- Guides a transformer's core frame into place as it is lowered blind into the tank, then stops it sliding endwise.
- Fixed to the upright side wall of the frame's steel base. Distances run outward from that wall and up from the base's underside, which rests on the tank floor. The wall's lower bend has an 8 mm outside radius.
- A fixed wedge, 12 mm thick, stands on the floor. Its edge is 27 mm out up to 12 mm high, then slopes back to 43 mm out at 60 mm high.
- The tank's side is 46 mm out, with a 4 mm inside radius at the floor.
- A 42 x 42 mm triangular gusset braces one edge of the part.
- Endwise play: 0.5 mm each way.
- Load: the 750 kg core assembly, leaning 15°, pushes 1.9 kN endwise. Assume two of the four feet take it.
- Hot oil, 100 °C. 1,200 a year.

Nobody can see the tank floor while the frame goes down, so the foot has to find its wedge by itself. I use a forked angle: one leg is welded to the frame, and the other lies on the floor with an open slot. It is laser cut from 4 mm mild steel, bent once, and painted against hot oil.

The slot is 13 mm wide for the 12 mm wedge, which gives the 0.5 mm of play. Its mouth is chamfered by 3 mm on each side, so it still catches the wedge when the frame hangs 3.5 mm off.

The upright leg is 42 mm long, to match the gusset, but the lower one is only 39 mm. The tank's inside bend begins 42 mm out, and the slot's round end lets the frame sit up to 2.5 mm off sideways. The toe of a 42 mm leg would then ride up to 0.9 mm up the bend; this one stays 0.5 mm short of it. The gusset's foot would ride up in the same way, so I'm asking its designer to shorten that to 39 mm too.

Each prong is 8.5 mm wide. Half the load, 0.95 kN, acts about 4.5 mm beyond the start of the slot's rounding. The worst section lies 3 mm inside the rounding, where the prong is 9.2 mm wide: 7.1 N m on 57 mm³ is 125 MPa, under two thirds of the steel's yield stress.

The model, in CadQuery:

```python
"""Locator foot."""

import cadquery as cq

CORE_W = 174
LINER_T = 10
CORE_PLAY = 2  # each side, between the lined core and the frame
FRAME_T = 4
FRAME_IN = CORE_W / 2 + LINER_T + CORE_PLAY
FRAME_Y = FRAME_IN + FRAME_T
GUSSET_SMALL = 42
LOCATOR_Y = 130
LOCATOR_W = 30
LOCATOR_REACH = 39  # keeps the toe off the tank's bend when the frame sits 2.5 off sideways
LOCATOR_SLOT = 13
LOCATOR_FLARE = 3

# Folded sheet; the inner radius is one thickness
foot = (
    cq.Workplane("XZ")
    .polyline(
        [
            (0, 0),
            (LOCATOR_REACH, 0),
            (LOCATOR_REACH, FRAME_T),
            (FRAME_T, FRAME_T),
            (FRAME_T, GUSSET_SMALL),
            (0, GUSSET_SMALL),
        ]
    )
    .close()
    .extrude(LOCATOR_W / 2, both=True)
    .edges(cq.selectors.NearestToPointSelector((FRAME_T, 0, FRAME_T)))
    .fillet(FRAME_T)
    .edges("<X and <Z")
    .fillet(2 * FRAME_T)
)

# Slot, open at the toe
slot_reach = LOCATOR_REACH - (LOCATOR_Y - FRAME_Y)
slot = (
    cq.Workplane("XY")
    .center(LOCATOR_REACH, 0)
    .slot2D(2 * slot_reach + LOCATOR_SLOT, LOCATOR_SLOT)
    .extrude(FRAME_T)
)
foot = foot.cut(slot)

# Flared mouth of the slot
foot = (
    foot.edges("|Z and >X")
    .filter(lambda e: abs(e.Center().y) < LOCATOR_SLOT)
    .chamfer(LOCATOR_FLARE)
)

result = foot
```
